Turning at up to 2,400 rpm, a polished steel screw with a thin nickel plating has to push a rod back and forth through this piece. Before plating, the screw is 8 mm over the thread and 6.2 mm at the root, with four starts, 10 mm lead and 15° flanks; its grooves are 1.05 mm wide at the bottom. Take the rod's rear end as the datum. Ahead of it, the rod has an M12 x 1 thread, 11 mm deep, and six notches 1.7 mm wide and 2.5 mm deep for a 1.5 mm pin, centred 6.6 mm off the axis. Behind it, up to 8 mm, the piece slides in a 17 mm bore and steadies the screw's free end. The thrust is 53 N at a crawl and 26 N at full speed. At the rear stop its end face takes 250 N on a steel ring with a 13 mm hole. It is greased, and play along the screw should be about 0.1 mm. Yearly need: 3,000.

Acetal slides well on greased, polished steel and turns cleanly, so the nut is cut from acetal rod. The thread runs through all 18 mm. Its flanks offer about 120 mm², so 53 N presses them with 0.44 MPa. The nut's grooves are also 1.05 mm wide at the bottom, which gives 0.135 mm of play on a bare screw, and a thin plating on the screw brings it to about 0.10 mm. A tighter thread could bind, because acetal grows more than steel when warm.

The collar is 16.85 mm in diameter and 8 mm long, with 0.075 mm all round in the bore. Its end face bears on the stop ring over about 70 mm², which is 3.6 MPa at 250 N. The M12 spigot is 10 mm long, with a relief at the collar so that it seats.

Five pin holes through the collar meet the rod's six notches every 12°. One is used.

The model, in CadQuery:

```python
"""Screw nut.

z runs to the rear from the spigot's front end; the rod's rear end, where the collar seats, is at z = 10.
"""

import math
import cadquery as cq

OVERTRAVEL = 1
EDGE = 0.3  # broken edges and lead-ins
LEAD = 10
STARTS = 4
FLANK = 15
PITCH = LEAD / STARTS
NUT_GROOVE = 1.05
NUT_MINOR, NUT_MAJOR = 6.5, 8.2
BEARING_X = 99
PAIR_SHIM_T = 0.1
INNER_X = BEARING_X + PAIR_SHIM_T / 2
SHIM_T = 0.5
THREAD_L = 72.5
SCREW_X = INNER_X - SHIM_T - THREAD_L
ORIGIN_T = 3
ORIGIN_X = BEARING_X - ORIGIN_T
COLLAR_D, COLLAR_L, SPIGOT_L = 16.85, 8, 10
COLLAR_X = ORIGIN_X - OVERTRAVEL - COLLAR_L
NUT_X = COLLAR_X - SPIGOT_L
NUT_PHASE = (SCREW_X + PITCH / 2 - NUT_X) % PITCH
ROD_THREAD = 12
NECK_UNDER, NECK_L = 1.4, 2.5  # thread relief at the collar: taken off the diameter, and length
LOCK_PIN_D = 1.5
LOCK_PIN_R = 6.6
PIN_HOLES = 5


def tan(degrees):
    return math.tan(math.radians(degrees))


def turned(profile):
    """The half section (radius, z) of a round piece, ready to revolve about z."""
    return cq.Workplane("XZ").polyline(profile).close()


def thread_grooves(bottom_r, open_r, bottom_w, z0, z1, phase):
    """The trapezoidal grooves of all four starts, a turn at a time; one crosses +x at z = phase."""
    open_w = bottom_w + 2 * abs(open_r - bottom_r) * tan(FLANK)
    section = turned([(bottom_r, -bottom_w / 2), (open_r, -open_w / 2), (open_r, open_w / 2), (bottom_r, bottom_w / 2)])
    turn = section.sweep(cq.Wire.makeHelix(LEAD, LEAD, bottom_r), isFrenet=True)
    return [turn.translate((0, 0, phase + k * PITCH))
            for k in range(math.floor((z0 - phase) / PITCH) - STARTS, math.ceil((z1 - phase) / PITCH) + 1)]


def nut_profile():
    thread, neck, collar, length = ROD_THREAD / 2, (ROD_THREAD - NECK_UNDER) / 2, COLLAR_D / 2, SPIGOT_L + COLLAR_L
    return [(thread - 0.7, 0), (thread, 0.7), (thread, SPIGOT_L - NECK_L), (neck, SPIGOT_L - NECK_L), (neck, SPIGOT_L),
            (collar - EDGE, SPIGOT_L), (collar, SPIGOT_L + EDGE), (collar, length - EDGE), (collar - EDGE, length)]


length = SPIGOT_L + COLLAR_L
grooves = thread_grooves(NUT_MAJOR / 2, NUT_MINOR / 2 - 0.2, NUT_GROOVE, 0, length, NUT_PHASE)
nut = turned([*nut_profile(), (NUT_MINOR / 2, length), (NUT_MINOR / 2, 0)]).revolve(360, (0, 0, 0), (0, 1, 0))
for groove in grooves:
    nut = nut.cut(groove)
pins = (
    cq.Workplane("XY", origin=(0, 0, SPIGOT_L))
    .polarArray(LOCK_PIN_R, 90, 360, PIN_HOLES)
    .circle(LOCK_PIN_D / 2)
    .extrude(COLLAR_L)
)

result = nut.cut(pins)
```
